In a subsea gripper, a sliding crosshead closes each finger through a pair of links, one on either side. Lengths across are from the jaw's middle plane.

- Crosshead end: turns on an 8 mm trunnion; the link's inner face stands at 10.6 mm.
- Finger end: turns on a 6 mm pin, 25 mm away; inner face at 5.1 mm.
- Both ends run on pressed, flanged polymer bushes, 9 and 8 mm outside, with 5 mm of their length in the link.
- The opposite finger's link turns on a trunnion 13 mm away, in the same plane.
- Pull: 1.6 kN at full grip.
- Sea water and silt, no grease.
- Four in each gripper, 400 a year.

The two ends lie 5.5 mm apart sideways, so the link is cranked. With both ends guided, the pull bends it by 1,600 × 2.75 = 4.4 N m. On a 12.5 × 5 mm section that is 85 MPa, plus 26 MPa of tension.

The end radius is 6.25 mm, which leaves 0.5 mm to the neighbouring link's eye. At the larger bush seat, 1.75 mm of metal stands on each side, and the net 17.5 mm² sees 91 MPa of tension and at most 300 MPa of bending.

The two faces of the crank start to bend 1 mm apart. That keeps 4.4 mm of thickness in the middle of the slope; with both starting together it would be 3.8 mm.

I mill it from 7075-T6. The outer face, the outline and both bush seats come from one clamping, so the seats are parallel; the inner face follows in a second. Hard anodising protects it from the sea.

The model, in OpenSCAD:

```openscad
// Link. Drawn from its eye on the crosshead along x; the eye on the finger lies lower by the crank.
// z = 0 is the inner face at the finger end, 5.1 mm from the jaw's middle plane; z rises outward.

$fn = 96;

// a link is cranked in toward its finger; where its inner and outer face start to bend
LINK_L = 25;
LINK_R = 6.25;
LINK_T = 5;
CRANK = 5.5;
CRANK_L = 13;
CRANK_START = [5.5, 6.5];
LINK_BUSH_D = 8;
TRUNNION_BUSH_D = 9;

start = -LINK_R - 1;
end = LINK_L + LINK_R + 1;
eps = 0.01;

// each face bends through two equal arcs, tangent to each other and to the flats
bend_r = (pow(CRANK_L, 2) + pow(CRANK, 2)) / (4 * CRANK);
bend_angle = 2 * atan(CRANK / CRANK_L);
bend_steps = 24;

function bend(x, z) = concat(
    [for (i = [0 : bend_steps])
        let (a = bend_angle * i / bend_steps)
        [x + bend_r * sin(a), z + CRANK - bend_r * (1 - cos(a))]],
    [for (i = [bend_steps - 1 : -1 : 0])
        let (a = bend_angle * i / bend_steps)
        [x + CRANK_L - bend_r * sin(a), z + bend_r * (1 - cos(a))]]
);

function reversed(points) = [for (i = [len(points) - 1 : -1 : 0]) points[i]];

module side_profile() {
    polygon(concat(
        [[start, CRANK]],
        bend(CRANK_START[0], 0),
        [[end, 0], [end, LINK_T]],
        reversed(bend(CRANK_START[1], LINK_T)),
        [[start, CRANK + LINK_T]]
    ));
}

module outline() {
    difference() {
        hull() {
            circle(r = LINK_R);
            translate([LINK_L, 0]) circle(r = LINK_R);
        }
        circle(d = TRUNNION_BUSH_D);
        translate([LINK_L, 0]) circle(d = LINK_BUSH_D);
    }
}

module link() {
    intersection() {
        rotate([90, 0, 0])
            linear_extrude(height = 2 * (LINK_R + 1), center = true)
                side_profile();
        translate([0, 0, -eps])
            linear_extrude(height = CRANK + LINK_T + 2 * eps)
                outline();
    }
}

link();
```
